To find a robot joint's zero, a probe pushes a small pin into a 90° V notch on the joint's other side and reads its lowest point. Each robot has six such pins, so 2,400 are needed a year.

Heights are from the seat of the cartridge that guides the pin. The guide bore is 3.03 mm, from −11 to +4. Above it a 6.5 mm wide room, open at +18, holds a 10 mm long return spring of 4.2 mm bore, standing on +4. The notch is 1 mm deep in a face at −25 on four joints, and at −24 on the first and the last, A1 and A6. At rest the pin must stay at least 3 mm clear of that face, and its upper end must lie below +18. Retaining clips 0.6 mm thick, for a 2.3 mm groove, are available. The spring pushes with under 2 N. Damp and dust may reach the tip.

Accuracy here comes from a close, smooth fit, not from strength. Ground 3 mm bar already has the diameter and finish for the 3.03 mm bore, so only the ends and grooves are turned. Stainless 303 cuts easily and resists damp at the exposed tip.

The pin runs from −20.5 to +17, 37.5 mm in all. The nearer faces, at −24 on A1 and A6, set where it ends: a tip at −21.5 would rest 3.5 mm off a face at −25, but only 2.5 mm off these two, 0.5 mm short of the 3 mm required. At −20.5 the gap is 3.5 mm on A1 and A6 and 4.5 mm on the other four, so one pin serves all six joints. The longest stroke, to where the point seats 0.7 mm deep in a notch at −25, is 5.2 mm and leaves the spring 4.8 mm of its length. At rest the pin's head lies 1 mm below the cartridge's rim, safe from knocks. The point is a 90° cone that matches the notch, with a 0.6 mm flat so that it does not scratch or chip.

Two grooves of 2.3 mm diameter take the clips. The upper clip sits on the spring at +14 and lifts the pin back. The lower one meets the cartridge's end at −11 and sets the rest position. Each groove is 0.7 mm wide for a 0.6 mm clip.

The part in CadQuery (millimetres):

```python
"""Gauge pin."""

import cadquery as cq

GAUGE_STUD = 11
GAUGE_HEIGHT = 18
GAUGE_PIN_D = 3
GAUGE_TIP = 20.5  # 3.5 short of the nearest notched faces, on A1 and A6
GAUGE_FLOOR = 4
GAUGE_SPRING_WIDTH = 10
GAUGE_CLIP_BORE, GAUGE_CLIP_OUTSIDE, GAUGE_CLIP_WIDTH = 2.3, 6, 0.6

CLIP_GROOVE = GAUGE_CLIP_WIDTH + 0.1
CLIP_PLACES = [-GAUGE_STUD - GAUGE_CLIP_WIDTH, GAUGE_FLOOR + GAUGE_SPRING_WIDTH]
CLIP_GROOVES = [CLIP_PLACES[0], CLIP_PLACES[1] + GAUGE_CLIP_WIDTH - CLIP_GROOVE]
GAUGE_PIN = [(0.3, -GAUGE_TIP), (GAUGE_PIN_D / 2, GAUGE_PIN_D / 2 - 0.3 - GAUGE_TIP), (GAUGE_PIN_D / 2, GAUGE_HEIGHT - 1)]


def make_gauge_pin():
    pin = (
        cq.Workplane("XZ")
        .polyline([(0, -GAUGE_TIP), *GAUGE_PIN, (0, GAUGE_HEIGHT - 1)])
        .close()
        .revolve(360, (0, 0, 0), (0, 1, 0))
    )
    for start in CLIP_GROOVES:
        pin = pin.cut(make_ring(GAUGE_CLIP_BORE, GAUGE_CLIP_OUTSIDE, start + CLIP_GROOVE, start))
    return pin


def make_ring(bore, outside, end, start=0):
    return cq.Workplane("XY", origin=(0, 0, start)).circle(outside / 2).circle(bore / 2).extrude(end - start)


result = make_gauge_pin()
```
